Small bearing wanted for the worm drives in a powered hand. Each drive has one at the end of the worm's shaft, and a hand has six drives, so 1,800 a year.

The shaft is hardened and ground to 2.48 mm. The aluminium arm that holds the bearing has a 3.5 mm bore and is at least 1.6 mm thick. Taking the arm's inner face as zero, the worm's ground end face starts 0.45 mm away; it is 3.4 mm across. The worm pushes against this side when a digit opens. It turns at about 330 rpm for a second with little load, then stalls on the end stop with up to 333 N. There is grease at assembly and none after that.

The bearing must guide the shaft and take the worm's thrust in 0.45 mm of space, which leaves no room for balls. A flanged plain bush does both. Phosphor bronze runs well on hardened steel with little grease, and it turns from bar in one go.

The flange is 4.4 mm across and 0.4 mm thick, so 0.05 mm of play is left to the worm. The worm's face bears on a ring from 2.53 to 3.4 mm across, 4.05 mm² in area. That is 82 MPa at the stall. The figure is high for a plain bearing and is bearable only because the shaft has almost stopped by then; wear needs a test.

The body is 3.52 mm across for a press fit and 1.6 mm long, flush with the thinnest arm, with a tapered end to start it. The bore is 2.53 mm. Pressing closes it by about 0.015 mm, leaving 0.035 mm of play.

CAD program (CadQuery, mm):

```python
"""Worm bush."""

import cadquery as cq

WORM_BORE = 2.5
BUSH_D = 3.5
BUSH_L = 1.6
BUSH_FLANGE_D = 4.4
BUSH_FLANGE = 0.4
PRESS = 0.02
RUNNING = 0.03


def turned(profile):
    """Revolves a profile of (diameter, place along the axis)."""
    return (
        cq.Workplane("XZ")
        .polyline([(d / 2, at) for d, at in profile])
        .close()
        .revolve(360, (0, 0), (0, 1))
    )


def bush_profile(length):
    return [(BUSH_FLANGE_D, -BUSH_FLANGE), (BUSH_FLANGE_D, 0), (BUSH_D + PRESS, 0), (BUSH_D + PRESS, length - 0.3), (BUSH_D - 0.2, length)]


shaft = WORM_BORE
length = BUSH_L

result = turned([(shaft + RUNNING, -BUSH_FLANGE), *bush_profile(length), (shaft + RUNNING, length)])
```
